A brass shoe at 180 °C is pressed down by a small air cylinder to seal a strip onto tape. Something between the two must keep the heat out of the cylinder, whose seals are rubber. Datum: the cylinder's axis.

- Cylinder's end plate: 81 x 30 mm, flat, with two M5 threads at ±35 mm along its length. Assume 40 °C.
- Shoe: flat top of 81 x 26 mm, on a 5 mm flange with 5.5 mm holes at ±35 mm.
- The M5 screws are 16 mm long and must keep at least 5 mm in the cylinder's threads.
- Heat through the insulating piece itself: at most 20 W of the heater's 100 W.
- Load: 115 N of pressing force, plus the clamping of the screws.
- The shoe must stay parallel to the cylinder's plate.
- 20 a year.

A flat plate is enough: 81 x 26 x 5 mm, the outline of the shoe's top, with two 5.5 mm holes at ±35 mm. It covers all of the shoe's contact face, so brass never touches the cylinder.

I mill it from silicone-glass laminate (G-7). It conducts heat poorly, about 0.3 W/m K, and as a thermoset it doesn't melt and flow from under the screws as many plastics would. It is good for about 220 °C. Common phenolic laminates are rated for about 120 to 140 °C in steady use, at least 40 °C too little. The life of the G-7 against a 180 °C face is still to be tested.

The thickness sits between two limits. At 5 mm the plate passes 0.3 x 0.00206 x 140 / 0.005 = 17 W. At 4 mm it would pass 22 W, which is too much. More than 6 mm would leave the screws too little thread; at 5 mm they keep 16 − 5 − 5 = 6 mm.

The two screws bridge the plate. In plain steel they would carry another 2 x 45 x 0.0000142 x 140 / 0.010 = 18 W into the cylinder, as much as the plate itself. So they are of stainless steel, still M5 x 16, which at 15 W/m K brings this down to 6 W. Whether the cylinder's end plate then stays near 40 °C is still to be measured.

Pressing adds only 115 / 2,060 = 0.06 MPa. Two flat, parallel faces keep the shoe square to the cylinder.

CAD program (CadQuery, mm):

```python
"""Seal insulator. The origin is a lower corner; the cylinder's axis runs along z through x 40.5, y 13."""

import cadquery as cq

CLEARANCE = {3: 3.4, 4: 4.5, 5: 5.5, 6: 6.6, 8: 9}
SEAL_INSULATOR = (81, 26, 5)  # silicone-glass laminate G-7, held by two stainless screws M5 x 16
GUIDED_TAPS = 70

result = (
    cq.Workplane("XY")
    .box(*SEAL_INSULATOR, centered=False)
    .faces(">Z")
    .workplane(origin=(SEAL_INSULATOR[0] / 2, SEAL_INSULATOR[1] / 2, SEAL_INSULATOR[2]))
    .rarray(GUIDED_TAPS, 1, 2, 1)
    .hole(CLEARANCE[5])
)
```
